- Closes the lower end of a hollow neck and fixes it to the lid below. The neck carries a robot's screen.
- Datum: neck axis, on top of the lid; x along the neck's long side.
- Neck: steel tube with round ends, 90 × 45 outside, 1.5 wall, cut square here.
- Lid: 3.04 mm steel, with 5.5 mm holes at x = ±28, y = ±9 round a 29 mm hole for three leads.
- The far end of the neck is closed too, so no tool reaches inside. Screws come from below.
- Load: 100 N along y, 248 mm above the lid.
- Indoors, wiped daily with disinfectant.
- One per robot, 200 a year.

The push makes 100 × 248 = 24.8 N m across the neck's short side. With the tube's far edge as the fulcrum, the two more distant screws pull about 330 N each.

Nothing can be held from inside, so the plate carries four pressed-in M5 nuts in 6.4 mm holes. It is cut by laser from 3.04 mm S235, welded inside the tube's end and coated with it.

Each nut sits about 10 mm from the plate's edge. With 21 mm of width sharing the load, the bending stress is about 107 MPa, under half of yield. In 2.28 mm plate it would be about 190.

The outline, 86.8 × 41.8, leaves 0.1 mm all round in the tube, so the plate places itself for welding. A 29 mm hole matches the lid's and passes the leads.

The part in FreeCAD (millimetres):

```python
"""Neck foot."""

import math
import FreeCAD as App
import Part
from FreeCAD import Vector

PLATE = 3.04
WELD_GAP = 0.1
CLINCH_HOLE = {4: 5.4, 5: 6.4, 6: 8.7}  # self-clinching nuts
NECK_W, NECK_D = 90, 45  # flat oval tube
NECK_WALL, NECK_BORE, NECK_HOLES = 1.5, 25, (56, 18)


def grid(dx, dy, x=0, y=0):
    return [(x + i * dx / 2, y + j * dy / 2) for j in (-1, 1) for i in (-1, 1)]


def holes(points, d):
    """Round holes through the plate."""
    return [Part.makeCylinder(d / 2, PLATE + 2, Vector(x, y, -1)) for x, y in points]


slant = 0

less, slant = 2 * (NECK_WALL + WELD_GAP), math.radians(slant)
width = NECK_W - less
depth = (NECK_D - less - PLATE * math.sin(slant)) / math.cos(slant)
r = depth / 2
x = width / 2 - r

outline = Part.Wire([
    Part.LineSegment(Vector(-x, -r, 0), Vector(x, -r, 0)).toShape(),
    Part.Arc(Vector(x, -r, 0), Vector(x + r, 0, 0), Vector(x, r, 0)).toShape(),
    Part.LineSegment(Vector(x, r, 0), Vector(-x, r, 0)).toShape(),
    Part.Arc(Vector(-x, r, 0), Vector(-x - r, 0, 0), Vector(-x, -r, 0)).toShape(),
])
part = Part.Face(outline).extrude(Vector(0, 0, PLATE))
part = part.cut(holes([(0, 0)], NECK_BORE + 4) + holes(grid(*NECK_HOLES), CLINCH_HOLE[5]))

result = part
Part.show(result)
```
